Inside a robot's base, a cable bundle about 14 mm thick forms a loop round a fixed pedestal and slides as the turret above swings through 340°. Over the arc from about −125° to −25° round the turning axis the loop's upper leg, running at a radius of 91 mm, needs a floor to glide on. The pedestal's flat top can take screws between radius 60 and 75, beyond which its edge rounds off to radius 79, but not at −105°, −75° and −45°, where threads for the reducer's M5 screws come up through it at radius 66; a reducer of radius 60 rises inside it, and a lined wall stands at radius 104. The place is dry and closed, the load is only the bundle's weight of a few newtons, and 400 sets are made a year.

The bundle's braid rubs here for the whole life of the robot, so the surface should be slippery and have no sharp corners. Acetal does that without grease. With so little load, a flat 4 mm sheet can overhang the pedestal's flat by 27 mm with no rib, and a laser cuts it in one pass.

The shelf is a ring sector from −128° to −22°. Its inner radius of 64 mm clears the reducer by 4 mm, and its outer radius of 102 mm stops 2 mm short of the lined wall, too narrow a gap for the bundle to drop into. In plan the corners are rounded to 6 mm. That alone would leave the upper edges of the two ends square, and the braid slides over them, so the upper edge has a 2 mm radius, milled all round after the laser cut. The top stays flat from radius 66 to 100 mm, and the bundle runs between 84 and 98 mm.

Four M4 button screws hold it at radius 71. The bundle's inner side runs at radius 84, so it never meets their heads.

CAD program (OpenSCAD, mm):

```openscad
// Loop shelf.

$fn = 96;
eps = 0.01;

CLEAR_4 = 4.5;

// it carries the upper leg of the cable loop
SHELF_IN = 64;
SHELF_OUT = 102;
SHELF_T = 4;
SHELF_FROM = -128;
SHELF_TO = -22;
SHELF_EDGE = 2;  // radius of the upper edge, over whose ends the braid slides; milled after the laser cut
SHELF_CORNER = 6;

function polar(r, angle) = [r * cos(angle), r * sin(angle)];

SHELF_SPOTS = [for (a = [-120, -90, -60, -30]) polar(71, a)];

// n steps from one angle to the other; skip leaves out points at both ends
function arc(centre, r, from, to, n, skip = 0) =
    [for (i = [skip : n - skip]) centre + polar(r, from + (to - from) * i / n)];

// Counterclockwise outline of the shelf, moved inwards by inset
function shelf_outline(inset = 0) =
    let (
        r = SHELF_CORNER - inset,
        r_in = SHELF_IN + SHELF_CORNER,    // corner centres
        r_out = SHELF_OUT - SHELF_CORNER,
        a_in = asin(SHELF_CORNER / r_in),
        a_out = asin(SHELF_CORNER / r_out),
        n = $fn / 4
    )
    concat(
        arc([0, 0], SHELF_OUT - inset, SHELF_FROM + a_out, SHELF_TO - a_out, $fn, 1),
        arc(polar(r_out, SHELF_TO - a_out), r, SHELF_TO - a_out, SHELF_TO + 90, n),
        arc(polar(r_in, SHELF_TO - a_in), r, SHELF_TO + 90, SHELF_TO - a_in + 180, n),
        arc([0, 0], SHELF_IN + inset, SHELF_TO - a_in, SHELF_FROM + a_in, $fn, 1),
        arc(polar(r_in, SHELF_FROM + a_in), r, SHELF_FROM + a_in + 180, SHELF_FROM + 270, n),
        arc(polar(r_out, SHELF_FROM + a_out), r, SHELF_FROM - 90, SHELF_FROM + a_out, n)
    );

// Sector with rounded corners and a rounded upper edge
module shelf_blank() {
    steps = 16;
    // [inset, height] of each layer
    layers = concat(
        [[0, 0]],
        [for (k = [0 : steps])
            let (t = 90 * k / steps)
            [SHELF_EDGE * (1 - cos(t)), SHELF_T - SHELF_EDGE * (1 - sin(t))]]
    );
    n = len(shelf_outline());
    top = (len(layers) - 1) * n;

    polyhedron(
        points = [for (l = layers) for (q = shelf_outline(l[0])) [q[0], q[1], l[1]]],
        faces = concat(
            [[for (i = [0 : n - 1]) i]],
            [[for (i = [n - 1 : -1 : 0]) top + i]],
            [for (j = [0 : len(layers) - 2]) for (i = [0 : n - 1])
                [j * n + i, (j + 1) * n + i, (j + 1) * n + (i + 1) % n]],
            [for (j = [0 : len(layers) - 2]) for (i = [0 : n - 1])
                [j * n + i, (j + 1) * n + (i + 1) % n, j * n + (i + 1) % n]]
        ),
        convexity = 4
    );
}

difference() {
    shelf_blank();
    for (spot = SHELF_SPOTS)
        translate([spot[0], spot[1], -eps])
            cylinder(d = CLEAR_4, h = SHELF_T + 2 * eps);
}
```
